This piece turns on a robot's base and carries its shoulder. Heights are from the floor, x and y from the vertical first axis; the arm reaches toward −x.
- Below, at 390: motor flange, spigot 186, sixteen M10 on 204. Its motor, 196 over corners, stands on the axis up to 641.
- Shoulder axis along y, at x −260, height 675. Reducer against y = 30: body 186, sixteen M10 on 204. Motor flange against y = −4: eight M6 on 204. The link's hub, 228 across, turns from y = 76 outward.
- Two 40 × 50 buffers (M8), 138 from the shoulder axis at y 97, stop a 28 mm lug 23.5° above level behind and 36.5° below it in front; 220 J.
- M20 stop pin underneath at x −240.
- Fork-lift plates at 409: M10 at x ±25, ±75, y ±227.
- Gauges at radius 219, −20°, and 139 above the shoulder.
- Cables rise at radius 166, 45°; three holders.
- Shoulder moment 2.6 kN m. 1,500 yearly.

Everything here is swung by the first axis, so I cast it in A356 aluminium. One casting holds the bores for both joints, and their squareness then comes from the milling machine, not from a joint.

It is sand-cast on its side. A disc of 524 mm reaches out far enough to carry the stop pin at radius 240, and it leaves about 16 mm of metal for the fork plates' M10 threads. On it stands a cup round the motor, with a 212 mm well that leaves 8 mm at the motor's corners. The cup flows into a hollow cheek with walls of about 10 mm, and the cheek carries a 258 mm ring at the shoulder.

The ring is bored 186 from both sides, for the reducer and its motor flange. Long lead-ins let their O-rings enter unharmed. Case threads are 20 and 23 deep, as aluminium needs.

The buffers stand endwise on cast abutments, 72 × 36, so a crash pushes them straight into solid metal. A long slot in the disc lets the cables through.

CAD program (build123d, mm):

```python
"""Rotating column."""

import math
from bisect import bisect
from functools import cache
from itertools import accumulate
from typing import NamedTuple
from build123d import *

SHOULDER_OUT, SHOULDER_UP = 260, 675
POSE = {"A1": 90, "A2": -63.5, "A3": 137, "A4": 0, "A5": -73.5, "A6": 0}
LIMITS = {"A1": (-185, 185), "A2": (-155, 35), "A3": (-130, 154), "A4": (-350, 350), "A5": (-130, 130), "A6": (-350, 350)}
DRAFT, STOCK = 1.5, 3
LEAD_IN, SEAL_LEAD, SEAL_ANGLE = 0.5, 2, 30  # the long lead-in is for bores that an O-ring enters
SEAL_FLARE = round(2 * SEAL_LEAD * math.tan(math.radians(SEAL_ANGLE)), 2)
PITCH = {3: 0.5, 4: 0.7, 5: 0.8, 6: 1, 8: 1.25, 10: 1.5, 12: 1.75, 16: 2, 20: 2.5}
CLEAR = {3: 3.4, 4: 4.5, 5: 5.5, 6: 6.6, 8: 9, 10: 11, 12: 13.5, 16: 17.5, 20: 22}
WALL_FACE = 229
WALL_PLATE = 15
DISC_D, DISC_UNDER, DISC_TOP = 524, 390, 409
CUP_R, WELL_D = 122, 212
RING_D, RING_FRONT, RING_BACK = 258, -22, 73
A2_SEAT = 30
FLANGE_SEAT = 34  # from a reducer's seat back to the face that its motor flange bears on
LOOP_R = 160  # radius of the cables' loop under the disc
POCKET_IN = 205
HOLDER_PITCH = 60
BUFFERS = {"Main buffer": (40, 50, 8, 10), "Elbow buffer": (30, 30, 8, 10), "Wrist buffer": (20, 15, 5, 6)}
OVERRUN = 1.5  # degrees from the end of a range to its buffer
A1_STOP_R = 240
MASTERING = {"A1": -20, "A2": -90, "A3": 90, "A4": 0, "A5": 0, "A6": 0}  # where a probe finds its notch, or two marks meet
GAUGE_BLOCK, GAUGE_SCREW, GAUGE_DOWELS = (46, 18, 18), 24, 18
LONG_PROBE = 24
A2_STOP_R, A2_STOP_Y, A2_LUG = 138, 97, 28  # line of the buffers, and width of the lug between them
X, Y, Z = Vector(1, 0, 0), Vector(0, 1, 0), Vector(0, 0, 1)
HERE, FLIP = Location(), Rot(180, 0, 0)


class Motor(NamedTuple):
    side: float
    corner: float
    length: float
    flange: float
    spigot: float
    pcd: float
    screw: int
    shaft: float
    shaft_length: float
    key: int
    sockets: tuple  # power, resolver: across and along the motor


LARGE_MOTOR = Motor(155, 196, 190, 14, 130, 165, 10, 24, 50, 8, ((0, -135), (0, -170)))


class Cyclo(NamedTuple):
    flange_d: float
    body: float
    pcd: float
    screw: int
    screws: int
    spigot: float
    flange: float
    out: float
    carrier: float
    out_pcd: float
    out_screw: int
    out_screws: int
    motor_face: float
    seal: tuple  # on the input gear's sleeve
    dowel: int
    motor: Motor


MAIN_GEAR = Cyclo(221, 186, 204, 10, 16, 22, 24, 58, 146, 110, 10, 12, 80, (35, 52, 7), 8, LARGE_MOTOR)


def at(point, z=Z, x=None):
    """A place at a point, with its z along a direction."""
    return Location(Plane(point, x_dir=x or (Y if abs(Vector(z).X) > 0.99 else X), z_dir=z))


def up(height):
    return Pos(0, 0, height)


def spaced(count, start=0):
    return [start + 360 * k / count for k in range(count)]


def ring(place, pcd, angles):
    return [place * Rot(0, 0, a) * Pos(pcd / 2, 0, 0) for a in angles]


def pair(place, pitch):
    return [place * Pos(i * pitch / 2, 0, 0) for i in (-1, 1)]


def case_ring(place, gear):
    return ring(place, gear.pcd, spaced(gear.screws, 180 / gear.screws))


class Holes(NamedTuple):
    """Holes from their mouths down: "drill", "tap", "ream" or "sink" (flat-bottomed)."""
    name: str
    places: list
    d: float
    depth: float
    kind: str = "drill"
    through: bool = False
    fine: float = 0  # pitch of a fine thread

    @property
    def place(self):
        return self.places[0]

    @property
    def pitch(self):
        return self.fine or PITCH[self.d]

    @property
    def core(self):
        return round(self.d - (self.pitch if self.kind == "tap" else 0.2 * (self.kind == "ream")), 2)

    @property
    def core_depth(self):
        return self.depth + (2.5 * self.pitch if self.kind == "tap" else 0.6 * (self.kind == "ream"))


class Seat(NamedTuple):
    """A round face or bore, from its floor up. A fit has a lead-in at its mouth, a long one if it is sealed."""
    name: str
    place: Location
    d: float
    height: float
    cored: float = 0  # what is open already
    fit: bool = False
    sealed: bool = False

    @property
    def lead(self):
        """Width and depth of the lead-in."""
        return (SEAL_FLARE / 2, SEAL_LEAD) if self.sealed else (LEAD_IN * self.fit,) * 2


class Rim(NamedTuple):
    """A round spigot and the ledge round it, from the ledge up."""
    name: str
    place: Location
    d: float
    outer: float
    height: float


class Notch(NamedTuple):
    """A right-angled groove along x."""
    name: str
    place: Location
    length: float
    depth: float


class Pad(NamedTuple):
    """A flat, a pocket or a keyseat with round corners, from its floor up."""
    name: str
    place: Location
    length: float
    width: float
    height: float
    r: float = 10.5


def machine(features):
    """Cuts the features from the piece that is being built: faces and bores, then counterbores, then holes."""
    faces, sinks, holes = [], [], []
    for f in features:
        if isinstance(f, Holes):
            pilot = [(f.core, f.core_depth)] * (f.kind in ("tap", "ream") and not f.through)
            hole = spun([(0, -1), *(side := steps(-1, (f.d, f.depth), *pilot)), (0, side[-1][1])], FLIP)
            (sinks if f.kind == "sink" else holes).extend(p * hole for p in f.places)
        elif isinstance(f, Seat):
            r, (wide, deep) = f.d / 2, f.lead
            faces.append(spun([(0, 0), (r, 0), (r, f.height - deep), *[(r + wide, f.height)] * f.fit, (0, f.height)], f.place))
        elif isinstance(f, Rim):
            faces.append(f.place * sleeve(f.d, f.outer, 0, f.height))
        elif isinstance(f, Notch):
            faces.append(f.place * drafted(Plane.YZ, [(0, -f.depth), (f.depth + 1, 1), (-f.depth - 1, 1)], f.length / 2, 0))
        else:
            faces.append(block(f.place, f.length, f.width, f.height, f.r))
    for cuts in filter(None, (faces, sinks, holes)):
        add(cuts, mode=Mode.SUBTRACT)


def tapped(name, places, d, depth, through=False):
    return Holes(name, places, d, depth, "tap", through)


def cleared(name, places, screw, depth):
    return Holes(name, places, CLEAR[screw], depth, through=True)


def holder_spots(place, depth):
    """A holder's seat beside a tall wall: a row of spot faces."""
    return Holes("conduit holder seat", [place * Pos(x, 0, depth) for x in (-24, -8, 8, 24)], 30, depth, "sink")


def gauge_holes(place):
    """The screw's place, then the two dowels'; the probe is at the origin."""
    screw = place * Pos(-GAUGE_SCREW, 0)
    return screw, pair(screw, GAUGE_DOWELS)


def gauge_seat(place, height=12, width=22, r=4.5):
    screw, dowels = gauge_holes(place)
    return [Pad("gauge pad", place * Pos((GAUGE_BLOCK[1] - GAUGE_BLOCK[0]) / 2, 0), GAUGE_BLOCK[0] + 2 * r + 1, width, height, r),
            tapped("gauge", [screw], 5, 7), Holes("gauge dowels", dowels, 4, 5, "ream")]


def spun(points, place=HERE):
    """A solid of revolution through (radius, height) corners; a third number rounds that corner."""
    with BuildPart() as solid:
        with BuildSketch(Plane.XZ):
            add(outline(points))
        revolve(axis=Axis.Z)
    return place * solid.part


def outline(points):
    """A face through (x, y) corners; a third number rounds that corner."""
    turn = sum(a[0] * b[1] - a[1] * b[0] for a, b in zip(points, [*points[1:], points[0]]))
    with BuildSketch() as face:
        Polygon(*[p[:2] for p in points[::1 if turn > 0 else -1]], align=None)
        for x, y, r in (p for p in points if len(p) > 2):
            fillet(face.vertices().sort_by_distance((x, y, 0))[0], r)
    return face.sketch


def block(place, length, width, height, r=0, taper=0):
    with BuildPart() as solid:
        with BuildSketch():
            if 2 * r == width:
                SlotOverall(length, width)
            elif r:
                RectangleRounded(length, width, r)
            else:
                Rectangle(length, width)
        extrude(amount=height, taper=taper)
    return place * solid.part


def drafted(plane, points, reach, draft=DRAFT):
    """A prism that narrows both ways from a casting's parting plane."""
    with BuildPart() as solid:
        extrude(plane * outline(points), amount=reach, both=True, taper=draft)
    return solid.part


def blended(a, b, r):
    """Two bodies as one, with a fillet where they meet."""
    both = (a + b).solid()
    return both.fillet(r, new_edges(a, b, combined=both))


def sleeve(bore, d, start, end):
    return spun([(bore / 2, start), (d / 2, start), (d / 2, end), (bore / 2, end)])


def steps(z, *runs):
    """(radius, height) corners from runs of (diameter, end) or, for a taper, (diameter, diameter, end)."""
    points = []
    for *d, end in runs:
        points += [p for p in ((d[0] / 2, z), (d[-1] / 2, end)) if p not in points[-1:]]
        z = end
    return points


def section(x, y0, y1, half, power):
    """The outline across x: y0 to y1 on the parting, half as high to each side. Power 2 is an ellipse, 6 nearly square."""
    y, wide, edges = (y0 + y1) / 2, (y1 - y0) / 2, []
    lean = half * math.tan(math.radians(DRAFT))
    turns = [k * math.pi / 400 for k in range(401)]
    rise = [math.sin(t) ** (2 / power) if 0 < k < 400 else 0 for k, t in enumerate(turns)]
    for high in (half, -half):
        fine = [Vector(x, y + (wide - lean * r) * math.copysign(abs(math.cos(t)) ** (2 / power), math.cos(t)), high * r) for t, r in zip(turns, rise)]
        run = [0, *accumulate((b - a).length for a, b in zip(fine, fine[1:]))]
        spots = [(bisect(run, s := run[-1] * k / 12) - 1, s) for k in range(1, 12)]
        points = [fine[0], *(fine[i] + (fine[i + 1] - fine[i]) * ((s - run[i]) / (run[i + 1] - run[i])) for i, s in spots), fine[-1]]
        ways = [Vector(0, -lean, way * high).normalized() * (run[-1] / 12) for way in (1, -1)]
        edges.append(Edge.make_spline(points, ways, parameters=list(range(13)), scale=False))
    return Wire(edges)


def even(rows, count):
    """Rows at even steps, on curves that pass through the given ones and never overshoot them."""
    rates = [[(v - u) / (b[0] - a[0]) for u, v in zip(a, b)] for a, b in zip(rows, rows[1:])]
    slopes = [rates[0], *([2 * p * q / (p + q) if p * q > 0 else 0 for p, q in zip(a, b)] for a, b in zip(rates, rates[1:])), rates[-1]]
    out = []
    for i in range(count):
        x = rows[0][0] + (rows[-1][0] - rows[0][0]) * i / (count - 1)
        k = min(bisect([r[0] for r in rows], x), len(rows) - 1) - 1
        h = rows[k + 1][0] - rows[k][0]
        t = (x - rows[k][0]) / h
        out.append([(1 + 2 * t) * (1 - t) ** 2 * a + t * (1 - t) ** 2 * h * p + t * t * (3 - 2 * t) * b + t * t * (t - 1) * h * q
                    for a, b, p, q in zip(rows[k], rows[k + 1], slopes[k], slopes[k + 1])])
    return out


def flowing(rows, plane, wall=0, count=24):
    """A smooth solid through rows of section sizes; with a wall, the room inside it."""
    return Solid.make_loft([plane * section(x, y0 + wall, y1 - wall, half - wall, n) for x, y0, y1, half, n in even(rows, count)])


TONGUE_PLATE = 10  # thickness of a fixed tongue on the base, in whose top the A1 gauge's probe finds its notch
A1_GAUGE_R = WALL_FACE - WALL_PLATE + TONGUE_PLATE / 2
SHOULDER = at((-SHOULDER_OUT, 0, SHOULDER_UP), Y)
A2_GEAR = SHOULDER * up(A2_SEAT)
COLUMN_ROWS = [(396, -218, 52, 84, -128, 112, 116), (440, -240, 38, 78, -140, 94, 104), (500, -290, 27, 73, -156, 66, 88),
               (560, -342, 20, 70, -172, 32, 74), (630, -378, 18, 68, -180, 19, 68), (700, -380, 18, 68, -180, 19, 68)]
COLUMN_SIDE = [(-420, 380), (160, 380), (160, 515), (-40, 590, 150), (-135, 690), (-420, 690)]
HUMP_ROWS = [(100, 304, 526, 34, 2.6), (150, 330, 500, 28, 2.6), (200, 374, 456, 22, 2.6), (246, 402, 412, 14, 2.6)]
COLUMN_WINDOW = [(-254, 492, 5), (-170, 520, 5), (-170, 444, 5)]
COLUMN_SLOT = [(-14, 424, 8), (22, 424, 8), (22, 480, 8), (-14, 480, 8)]
HUMP_ROOM = [(95, 430), (122, 430), (130, 412, 6), (204, 412, 6), (150, 480, 20), (95, 500)]
COLUMN_HUB = 422  # top of the ring that the A1 reducer is screwed to
UNDER_HOLDER = Rot(0, 0, -60) * Pos(LOOP_R, 0, DISC_UNDER + 3) * FLIP
DISC_HOLDER = Pos(-40, 163, DISC_TOP) * Rot(0, 0, 90)
DISC_SLOT = Rot(0, 0, 45) * Pos(166, 0, DISC_UNDER) * Rot(0, 0, 90) * FLIP
BRANCH_HOLDER = Rot(0, 0, -48) * Pos(166, 0, DISC_TOP)
POCKETS = [Rot(0, 0, a) * up(DISC_TOP) for a in (0, 180)]
POCKET_SCREWS = [Pos(x, POCKET_IN + 22) for x in (-75, -25, 25, 75)]
A2_ABUTMENTS = [(SHOULDER * Rot(0, 0, -180 - end - side * OVERRUN) * Pos(A2_STOP_R, -side * (A2_LUG / 2 + BUFFERS["Main buffer"][1])), side) for end, side in zip(LIMITS["A2"], (-1, 1))]
A2_STOP_PLACES = [place * at((0, 0, A2_STOP_Y), Y * side) for place, side in A2_ABUTMENTS]
ABUTMENT, ABUTMENT_TOP, FRONT_ROOT = (72, 36), A2_STOP_Y + 20, 36
A1_PIN = Rot(0, 0, 270 - POSE["A1"]) * Pos(A1_STOP_R, 0, DISC_UNDER) * FLIP
A2_FLANGE_ANGLES = [0, 67.5, 90, 112.5, 180, 247.5, 270, 292.5]
A2_GAUGE_R, A2_GAUGE_Y = 139, 52
COLUMN_GAUGES = [Rot(0, 0, 90 + MASTERING["A1"] - POSE["A1"]) * at((A1_GAUGE_R, 0, DISC_TOP), Z, -X), at((-SHOULDER_OUT, A2_GAUGE_Y, SHOULDER_UP + A2_GAUGE_R), -Y)]
COLUMN_CUTS = [
    Seat("A1 flange seat", up(DISC_UNDER) * FLIP, 240, 6, 170),
    Seat("A1 flange bore", up(COLUMN_HUB + 6) * FLIP, MAIN_GEAR.body, COLUMN_HUB + 6 - DISC_UNDER, 176, True),
    tapped("A1 case screws", case_ring(up(DISC_UNDER) * FLIP, MAIN_GEAR), 10, 20),
    Pad("harness slot", DISC_SLOT * up(-28), 150, 62, 31, 31),
    holder_spots(UNDER_HOLDER, 5), tapped("conduit holder", pair(UNDER_HOLDER, HOLDER_PITCH), 6, 10),
    Seat("ring back", SHOULDER * up(RING_BACK), RING_D + 4, 16, 210),
    *[Pad("buffer seat", place * Pos(0, side * 12, RING_BACK), 72, 24, ABUTMENT_TOP - RING_BACK) for place, side in A2_ABUTMENTS],
    Seat("A2 case seat", A2_GEAR, 224, RING_BACK - A2_SEAT, 176),
    Seat("A2 bore", A2_GEAR * up(-FLANGE_SEAT - 4), MAIN_GEAR.body, FLANGE_SEAT + 4, 176, True, True),
    tapped("A2 case screws", case_ring(A2_GEAR, MAIN_GEAR), 10, 23),
    Seat("stop pin seat", A1_PIN, 48, 4),
    Seat("A2 flange seat", A2_GEAR * up(-FLANGE_SEAT) * FLIP, 234, 22, 176),
    Seat("A2 bore", A2_GEAR * up(SEAL_LEAD + 1 - FLANGE_SEAT) * FLIP, MAIN_GEAR.body, SEAL_LEAD + 1, 176, True, True),
    tapped("A2 flange screws", ring(A2_GEAR * up(-FLANGE_SEAT) * FLIP, MAIN_GEAR.pcd, A2_FLANGE_ANGLES), 6, 13),
    *[Pad("fork pocket pad", p * Pos(0, POCKET_IN + 33), 350, 70, 9) for p in POCKETS],
    holder_spots(DISC_HOLDER, 8), holder_spots(BRANCH_HOLDER, 8), *gauge_seat(COLUMN_GAUGES[0]), gauge_seat(COLUMN_GAUGES[1], A2_GAUGE_Y - RING_FRONT, 22, 10.5)[0]]
COLUMN_JIG = [tapped(name, [p * up(DISC_UNDER - DISC_TOP) * FLIP for p in places], d, DISC_TOP - DISC_UNDER, True) for name, d, places in (
    ("fork pocket screws", 10, [p * q for p in POCKETS for q in POCKET_SCREWS]), ("conduit holders", 6, pair(DISC_HOLDER, HOLDER_PITCH) + pair(BRANCH_HOLDER, HOLDER_PITCH)))]
COLUMN_JIG += [tapped("buffers", A2_STOP_PLACES, 8, 14), tapped("stop pin", [A1_PIN], 20, 28, True), cleared("probe", COLUMN_GAUGES[:1], 5, LONG_PROBE), *gauge_seat(COLUMN_GAUGES[1])[1:]]


def column_body(wall=0):
    """The cheek and the cup round the A1 motor as one loft; with a wall, the room inside."""
    sections = []
    for z, front, near, far, waist, near_waist, far_waist in even(COLUMN_ROWS, 11):
        halves, cup, nose = [], CUP_R - 1.8 * wall, front + 1.3 * wall
        for side, face, swell in ((-1, near - wall, near_waist - wall), (1, far - wall, far_waist - wall)):
            points = [(nose, 0), (nose + 5, 0.7 * face), (nose + 30, face), ((nose + 30 + waist) / 2, 0.6 * face + 0.4 * swell), (waist, swell),
                      *[(cup * math.cos(math.radians(a)), cup * math.sin(math.radians(a))) for a in (125, 90, 60, 30, 0)]]
            halves.append(Edge.make_spline([Vector(x, side * y, z) for x, y in points], [Vector(0.04 * face, side * 0.8 * face), Vector(2, -side * 62)],
                                           parameters=list(range(10)), scale=False))
        sections.append(Wire(halves))
    return Solid.make_loft(sections) & drafted(Plane.XZ, [(x, z - 1.3 * wall, *r) for x, z, *r in COLUMN_SIDE], 140)


def shoulder_ring():
    r = RING_D / 2
    return spun([(0, RING_FRONT), (r - 1, RING_FRONT, 6), (r, 0), (r - 2, RING_BACK + STOCK, 3), (0, RING_BACK + STOCK)], SHOULDER)


def abutment(which, root, top=ABUTMENT_TOP, more=0):
    """From its root to its top along the shoulder's axis, clear of the link's hub."""
    place, side = A2_ABUTMENTS[which]
    foot = place * Pos(-13, side * (4 - ABUTMENT[1] / 2), root) * (FLIP if top < root else HERE)
    hub_room = spun([(0, RING_BACK + 2), (RING_D / 2 + 2.5, RING_BACK + 2), (RING_D / 2 + 4, 120), (0, 120)], SHOULDER)
    return block(foot, ABUTMENT[0] + more, ABUTMENT[1] + more, abs(top - root), 6, DRAFT) - hub_room


@cache
def column_casting():
    disc, pad = (sleeve(0, d, 370, 430) & drafted(Plane.XZ, [(-300, under), (300, under), (300, top), (-300, top)], 270, 1.1)
                 for d, under, top in ((DISC_D, DISC_UNDER - 2, DISC_TOP + 7), (230, DISC_UNDER - 5, DISC_TOP)))
    hump = split(flowing(HUMP_ROWS, Plane.XZ, count=8), Plane.XY.offset(DISC_UNDER + 9))
    body = blended(blended(disc, hump, 8), column_body(), 8)
    with BuildPart() as column:
        add([body, pad, shoulder_ring()])
        add([abutment(0, 0), abutment(0, 0, -6), abutment(1, FRONT_ROOT)])
        x, _, z = gauge_holes(COLUMN_GAUGES[1])[0].position
        for way, reach in ((Y, RING_BACK), (-Y, 6)):  # ear for the A2 gauge
            add(block(at((x, 0, z - 6), way), 36, 32, reach, 5, DRAFT))
    return column.part


@cache
def column_core():
    with BuildPart() as core:
        add(column_body(10))
        split(bisect_by=Plane.XY.offset(COLUMN_HUB + 2), keep=Keep.TOP)
        add(SHOULDER * sleeve(0, RING_D - 6, -60, 120), mode=Mode.SUBTRACT)
        add(spun([(0, 375), (90, 375), (90, COLUMN_HUB), (WELL_D / 2, COLUMN_HUB, 5), (WELL_D / 2, 688), (0, 688)]))
        extrude(Plane.XZ * outline(COLUMN_WINDOW), amount=125, both=True)
        extrude(Plane.XZ * outline(COLUMN_SLOT), amount=130)
        extrude(Plane.XZ * outline(HUMP_ROOM), amount=14, both=True)
    return core.part


def ring_core():
    back = A2_SEAT - FLANGE_SEAT - STOCK
    return spun([(0, -110), (123, -110), (119, RING_FRONT - 1), (114, RING_FRONT - 1), (113, back, 3), (89.6, back), (89.3, 0), (90.3, A2_SEAT + STOCK), (108, A2_SEAT + STOCK, 3), (109.5, RING_BACK + 4), (0, RING_BACK + 4)], SHOULDER)


with BuildPart() as column:
    add(column_casting())
    add([column_core(), ring_core()], mode=Mode.SUBTRACT)
    machine(COLUMN_CUTS + COLUMN_JIG)

result = column.part
```
